We need the floor plate of a robot's pedestal. It stands on four M16 studs on a 524 mm square. A square steel column is welded on top, centred on the studs: 486 mm outside, 4.76 mm wall, outer corners of 10.8 mm radius. The floor leaves a 650 mm square.

The plate carries 220 kg. In an emergency stop it also takes an overturning moment of about 3.5 kN m, from any direction. The floor is washed down and wet with release emulsion. Quantity: 2,000 a year.

The hardest case is tipping over a corner, when one stud may take 3.5 / 0.74 = 4.7 kN. From the stud to the column's rounded corner is 31 mm, so the plate bends with about 146 N m. Over a strip 62 mm wide, a thickness of 9.53 mm sees about 156 MPa. S235 stands that, and it welds easily to the column.

The plate is 580 mm square, which leaves 28 mm from each stud to the edge. The stud holes are 18 mm and the corners have a 20 mm radius. A 410 mm square window saves 12.6 kg and still leaves 33 mm of plate inside the column wall.

All of this is a flat outline, so it is laser-cut in one go. It is painted after welding, together with the column.

The part in CadQuery (millimetres):

```python
"""Pedestal foot."""

import cadquery as cq

thickness = 9.53

window = cq.Workplane("XY").rect(2 * 205, 2 * 205).extrude(thickness).edges("|Z").fillet(1)

result = (
    cq.Workplane("XY")
    .rect(2 * 290, 2 * 290)
    .extrude(thickness)
    .edges("|Z")
    .fillet(20)
    .faces(">Z")
    .workplane(origin=(0, 0, thickness))
    .rect(2 * 262, 2 * 262, forConstruction=True)
    .vertices()
    .hole(18)
    .cut(window)
)
```
